This cover closes the round rear end of a warehouse robot and takes its knocks. Heights are from the floor, radii from the robot's upright middle axis, angles from straight back, positive to the right as seen from behind.

- Chassis rim below: top at 72. M5 threads at ±24.5 degrees, 82 high, facing out, and in bosses 337 to each side, 250 back, 73 high.
- Inner brackets: M5 threads at radius 408, ±41 degrees, 222 high.
- The roof panel's thin edge ends in an arc, 430 back on the centre line, and needs support.
- Charging mouth: 104 x 84, centre 143 high.
- Stop button: 55 hole at 41 degrees, 147 high.
- Push buttons: 19 mm, at 35.8 degrees, 159 high, and 33.5 degrees, 137 high.
- Vent under them: a slot 70 wide and 2.5 high, centred 250 to the right, 114 high.
- A C-shaped lamp at each corner, from 222 to 349 off the centre line, 77 to 219 high.
- Stay within radius 475.
- 1,500 a year.

Knocks ask for a tough plastic, and the many openings and fixings ask for a moulding. I take PC-ABS with a 3 mm wall.

The mould opens straight along the robot. It forms the charging mouth, the lamp windows and a narrow slot at the right. The round holes for the buttons and outer screws point along the radius, across that opening, so they are drilled afterwards.

Two screws show outside. Four more are hidden: a flange at each side reaches the rim's bosses, and a tab above reaches each bracket. They are 3.6 and 3.2 mm thick at their roots and thin to 1.8 mm at their screws, so that the mould's core draws out. All six holes are 6.6 mm for M5, because a moulding this wide varies in its shrinkage.

Twelve ribs inside the upper edge reach 7 mm under the roof panel and carry it. They are at most about 2 mm thick, thinner than the wall, so that the face doesn't sink over them.

CAD program (build123d, mm):

```python
"""Rear band."""

import functools
import math
from build123d import *

LOW = (Align.CENTER, Align.CENTER, Align.MIN)
HIGH = (Align.CENTER, Align.CENTER, Align.MAX)
SIDES = (-1, 1)
UP = (0, 0, 1)


def polar(r, angle):
    return r * math.cos(math.radians(angle)), r * math.sin(math.radians(angle))


LENGTH, WIDTH, HEIGHT = 950, 702, 275
BASE_Z, SILL_Z, RIM_Z = 25, 44, 72  # underside of the chassis, foot of the shell's flanks, top of the rim
END_R = 468  # of the ends, at the underside
END_LEAN, FLANK_LEAN = 0.05, 0.02  # inward, per mm of height
FLANK_R = 14000  # the flanks' crown, in plan
CORNER_R = (6, 30)  # at the underside and at full height
WALL = 3
SEAM = 0.6
ROOT_R, THIN_ROOT_R = WALL / 2, 1  # inside corners along the crease, and between flange and wall
SHUT_OFF = 3  # lean of the faces on which a mould's halves meet
CREASE_Z, BROW_R, BROW_Z = 222, 430, 241  # the band's bevel runs from the crease to the brow
SEAM_R = 520  # of the seam between roof and band, in plan
ROOF_TOP, ROOF_FOOT = (339, 329, 271), (445, 540, 210)  # half axes in x and y, height
ROOF_BLEND = 9
OPENING_R = 339
BROW_RIBS, BROW_RIB_T, BROW_RIB_Z, BROW_RIB_LAP = (22, 66, 110, 150, 186, 218), 1.8, 213, 7  # carry the roof's edge: x, thickness, foot, reach under the roof
FLANK_EDGE, FLANK_CORNER = [(215, SILL_Z), (287, 207), (300, 215), (600, 215), (600, SILL_Z)], 12  # y, z: where the shell's flank ends; radius of its corners
SHOULDER = [(200, 242), (344.4, 220.4), (370, BASE_Z)]  # x, z: a band's upper corner follows the roof and its blend
LENS_LINE = [(222, 202, 5), (236, 219, 5), (285, 219, 300), (346, 208, 16), (349, 77, 12), (228, 77, 5), (230, 94, 5), (331, 94, 7), (327, 188, 7)]  # x, z, radius
LENS_BACK_Y = 297
LENS_LIP = 3
LENS_DRAFT = 0.6
WINDOW_RAMP = (81, 9)  # height and slope of the floor in a window's outer corner, where the mould's halves meet
COVER_SCREW_Z = 82
BAND_SCREW_ANGLE = 24.5
COVER_HOLE = 6.6
WING_SCREW, WING_FLANGE, WING_FLANGE_T = (337, 250), [(308, -348), (350, -348), (350, -239), (329.5, -239), (328.5, -292)], 3.6
BROW_SCREW_R, BROW_TAB, BROW_TAB_Z, BROW_TAB_T, TAB_DRAFT = 408, (20, 78, 9), 223.4, 3.2, 0.009  # tab: width, length behind and before its screw; draft per mm
STOP_ANGLE, STOP_Z, STOP_HOLE = 41, 147, 55
REAR_BUTTONS = [(35.8, 159), (33.5, 137)]
BUTTON_HOLE = 19.2
VENT = (250, 114, 70, 2.5)  # slot under the rear buttons: x, z, width, height
MOUTH_W, MOUTH_H, MOUTH_Z = 104, 84, 143  # charging socket
WING_BOSS_R = 7


def end_r(z):
    return END_R - END_LEAN * (z - BASE_Z)


def flank_x(y, z):
    return WIDTH / 2 - FLANK_LEAN * (z - BASE_Z) - y * y / (2 * FLANK_R)


def radial(angle, r, z):
    """A plane that faces outward at the rear end; the angle runs from the centre line toward +x."""
    out = Vector(*polar(1, angle - 90))
    return Plane(out * r + Vector(0, 0, z), x_dir=(*polar(1, angle), 0), z_dir=out)


def plan(z, inset):
    """The body's outline at a height."""
    with BuildSketch(Plane.XY.offset(z)) as outline:
        Circle(end_r(z) - inset)
        for side in SIDES:
            with Locations(Location((side * (flank_x(0, z) - FLANK_R), 0), 90)):
                Circle(FLANK_R - inset, mode=Mode.INTERSECT)
        fillet(outline.vertices(), max(CORNER_R[0] + (CORNER_R[1] - CORNER_R[0]) * (z - BASE_Z) / (HEIGHT - BASE_Z) - inset, 2))
    return outline.sketch


@functools.cache
def walls(inset=0):
    with BuildPart() as body:
        loft([plan(BASE_Z, inset), plan(HEIGHT, inset)], ruled=True)
    return body.part


def roof_cone(inset):
    with BuildPart() as cone:
        for a, b, z in (ROOF_FOOT, ROOF_TOP):
            with BuildSketch(Plane.XY.offset(z - inset)):
                Ellipse(b - inset / 3, a - inset / 3, rotation=90)
        loft(ruled=True)
    return cone.part


@functools.cache
def roofed(inset=0):
    """The middle of the body: the flanks under an oval cone."""
    with BuildPart() as body:
        add(roof_cone(inset))
        extrude(body.faces().sort_by(Axis.Z)[0], ROOF_FOOT[2] - SILL_Z + 1)
        for z in (BASE_Z, HEIGHT):
            with BuildSketch(Plane.XY.offset(z)):
                Rectangle(WIDTH + 10, 2.5 * END_R)
                for side in SIDES:
                    with Locations(Location((side * (flank_x(0, z) - FLANK_R), 0), 90)):
                        Circle(FLANK_R - inset, mode=Mode.INTERSECT)
        loft(ruled=True, mode=Mode.INTERSECT)
        fillet([e for e in body.edges() if abs((e @ 0.5).X) > OPENING_R + 1 and (e @ 0.5).Z > CREASE_Z], ROOF_BLEND - inset)
    return body.part


@functools.cache
def bevelled(inset=0):
    """The ends of the body: the walls under the bands' bevel."""
    slope = (BROW_Z - CREASE_Z) / (end_r(CREASE_Z) - BROW_R)
    brow = BROW_Z - inset * math.hypot(1, slope)
    with BuildPart() as body:
        with BuildSketch(Plane.XZ):
            Polygon((0, BASE_Z + 10), (BROW_R + 60, BASE_Z + 10), (BROW_R + 60, brow - 60 * slope), (BROW_R - 20, brow + 20 * slope), (0, brow + 20 * slope), align=None)
        revolve(axis=Axis.Z)
        with BuildSketch(Plane.XZ.offset(FLANK_EDGE[2][0] - LENGTH)) as shoulders:
            Polygon(*SHOULDER[::-1], *[(-x, z) for x, z in SHOULDER], align=None)
            fillet(shoulders.vertices().group_by(Axis.Y)[1], ROOF_BLEND)
            offset(amount=LENGTH * math.tan(math.radians(1)) - inset, kind=Kind.INTERSECTION)
        extrude(amount=LENGTH + 200, taper=1, mode=Mode.INTERSECT)
        add(walls(inset), mode=Mode.INTERSECT)
    return body.part


@functools.cache
def band_room(gap=0):
    """The room behind the rear band, rounded along the crease."""
    with BuildPart() as room:
        add(bevelled(WALL + gap))
        fillet([e for e in room.edges() if all((e @ t).Y < -FLANK_EDGE[1][0] and CREASE_Z - 6.5 < (e @ t).Z < CREASE_Z for t in (0, 0.5, 1))], ROOT_R)
    return room.part


def flank_cuts(grow=0):
    with BuildPart() as cuts:
        for side in SIDES:
            with BuildSketch(Plane.YZ) as edge:
                Polygon(*[(side * (y + grow), z - grow) for y, z in FLANK_EDGE][::-side], align=None)
                fillet([v for v in edge.vertices() if v.Y > RIM_Z and abs(v.X) < END_R], FLANK_CORNER)
            extrude(amount=WIDTH, both=True)
    return cuts.part


@functools.cache
def shell_share(grow=0):
    """The part of the skin that is the shell's: the roof panel with its flanks."""
    with BuildPart() as share:
        with BuildSketch(Plane.XY.offset(BASE_Z)):
            Rectangle(WIDTH + 80, LENGTH)
            for side in SIDES:
                with Locations((0, side * (BROW_R - SEAM_R))):
                    Circle(SEAM_R + grow, mode=Mode.INTERSECT)
        extrude(amount=HEIGHT)
        add(flank_cuts(grow), mode=Mode.SUBTRACT)
    return share.part


@functools.cache
def lens_window(grow=0):
    """The C of the rear right light, drawn out along y."""
    with BuildPart() as window:
        with BuildSketch(Plane.XZ.offset(LENS_BACK_Y - grow)) as line:
            Polygon(*[(x, z) for x, z, _ in LENS_LINE[::-1]], align=None)
            for x, z, radius in LENS_LINE:
                fillet(line.vertices().sort_by_distance((x, z))[0], radius)
            if grow:
                offset(amount=grow)
        extrude(amount=125, taper=LENS_DRAFT)
    return window.part


def band_holes(buttons):
    """Angle, height and diameter of each hole that is drilled square to a band."""
    return [(STOP_ANGLE, STOP_Z, STOP_HOLE), *[(a, z, BUTTON_HOLE) for a, z in buttons], *[(side * BAND_SCREW_ANGLE, COVER_SCREW_Z, COVER_HOLE) for side in SIDES]]


def brow_rib(x):
    seam = SEAM_R - BROW_R - math.sqrt(SEAM_R ** 2 - x ** 2)
    top = max(at.Z for at, _ in roofed(WALL).find_intersection_points(Axis((x, seam, 0), UP))) - 0.1
    wall = WALL - 1 - math.sqrt(end_r(BROW_RIB_Z) ** 2 - x ** 2)
    with BuildPart() as rib:
        for y, low, width in ((wall, BROW_RIB_Z, BROW_RIB_T + 0.2), (seam + BROW_RIB_LAP, top - 5, BROW_RIB_T - 0.4)):
            with BuildSketch(Plane.XZ.offset(-y)):
                with Locations((x, low)):
                    Rectangle(width, top + 0.01 * (seam - y) - low, align=(Align.CENTER, Align.MIN))
        loft(ruled=True)
        add(bevelled(1), mode=Mode.INTERSECT)
    return rib.part


WING_FLANGE_Z = RIM_Z + SEAM + WING_FLANGE_T / 2
WING_SEAT_Z = RIM_Z + SEAM - TAB_DRAFT * (WING_FLANGE[0][1] + WING_SCREW[1] + WING_BOSS_R)
BROW_SCREW = polar(BROW_SCREW_R, STOP_ANGLE - 90)
BAND_SCREWS = [(side * x, y, z) for side in SIDES for x, y, z in (  # under their heads
    (WING_SCREW[0], -WING_SCREW[1], 2 * WING_FLANGE_Z - WING_SEAT_Z), (*BROW_SCREW, BROW_TAB_Z + BROW_TAB_T / 2 - TAB_DRAFT * (BROW_TAB[1] - 5)))]


def band_tab(outline, z, thickness, cove=0):
    """A level plate inside a band; it thins toward the mould's core. cove: the radius between its top and the wall."""
    root, tip = min(y for _, y in outline), max(y for _, y in outline)
    thin = thickness - 2 * TAB_DRAFT * (tip - root)
    with BuildPart() as tab:
        with BuildSketch(Plane.YZ):
            Polygon((root, z + thickness / 2 + 0.8 * cove), (root, z - thickness / 2), (tip, z - thin / 2), (tip, z + thin / 2 + 0.8 * cove), align=None)
        extrude(amount=WIDTH)
        with BuildSketch():
            Polygon(*outline, align=None)
        extrude(amount=HEIGHT, mode=Mode.INTERSECT)
        add(bevelled(1), mode=Mode.INTERSECT)
        if cove:
            with BuildPart(mode=Mode.SUBTRACT) as room:
                split(walls(WALL - 0.05), Plane((0, root, z + thickness / 2), z_dir=(0, TAB_DRAFT, 1)))
                split(bisect_by=Plane.YZ.offset(min(x for x, _ in outline) - 10))
                fillet(room.faces().sort_by(Axis.Z)[0].edges().sort_by(Axis.X)[1:], cove)
    return tab.part


@functools.cache
def band_tabs():
    (x, y), (width, behind, before) = BROW_SCREW, BROW_TAB
    with BuildPart() as tabs:
        add(band_tab(WING_FLANGE, WING_FLANGE_Z, WING_FLANGE_T, THIN_ROOT_R))
        add(band_tab([(x - width, y - behind), (x + width / 2 + 1, y - behind), (x + width / 2, y + before), (x - width / 2, y + before)], BROW_TAB_Z, BROW_TAB_T))
        mirror(about=Plane.YZ)
    return tabs.part


def window_parting():
    """The core's side of the parting in a light's window."""
    return inside_return(0.1, SHUT_OFF)


def light_opening():
    top, slope = WINDOW_RAMP
    with BuildPart() as opening:
        add(lens_window())
        with BuildPart(mode=Mode.SUBTRACT):
            with Locations(Location((0, -LENS_BACK_Y, top), (slope, 0, 0))):
                Box(LENGTH, 60, 10, align=HIGH)
            add(window_parting(), mode=Mode.SUBTRACT)
    return opening.part


@functools.cache
def band():
    """The cover with its lamp windows, ribs, flanges and tabs, before the other openings."""
    with BuildPart() as skin:
        add(bevelled())
        add(band_room(), mode=Mode.SUBTRACT)
        with Locations((0, -END_R, RIM_Z + SEAM)):
            Box(LENGTH, END_R + 100, HEIGHT, align=LOW, mode=Mode.INTERSECT)
        add(shell_share(SEAM), mode=Mode.SUBTRACT)
        add(light_opening(), mode=Mode.SUBTRACT)
        mirror(light_opening(), Plane.YZ, mode=Mode.SUBTRACT)
        add([brow_rib(side * x) for side in SIDES for x in BROW_RIBS])
        add(band_tabs())
    return skin.part


def band_windows(windows):
    """The openings (x, z, width, height) that a band's mould forms."""
    with BuildPart() as openings:
        for x, z, width, height in windows:
            with Locations((x, -math.sqrt(END_R ** 2 - x ** 2), z)):
                Box(width, 80, height)
    return openings.part


REAR_WINDOWS = [(0, MOUTH_Z, MOUTH_W, MOUTH_H), VENT]


def inside_return(play, draft=LENS_DRAFT):
    """What can pass inside a band's return on its way along y."""
    with BuildPart() as passage:
        with BuildSketch(Plane.XZ.offset(LENS_BACK_Y - LENS_LIP)):
            Polygon((0, BASE_Z), *[(flank_x(LENS_BACK_Y, z) - WALL - play, z) for z in (BASE_Z, HEIGHT)], (0, HEIGHT), align=None)
        extrude(amount=135, taper=draft)
    return passage.part


windows = REAR_WINDOWS
buttons = REAR_BUTTONS

with BuildPart() as cover:
    add(band())
    add(band_windows(windows), mode=Mode.SUBTRACT)
    for angle, z, d in band_holes(buttons):
        with Locations(radial(angle, end_r(z), z)):
            Cylinder(d / 2, 16, mode=Mode.SUBTRACT)
    with Locations(BAND_SCREWS):
        Cylinder(COVER_HOLE / 2, 8, mode=Mode.SUBTRACT)

result = cover.part
```
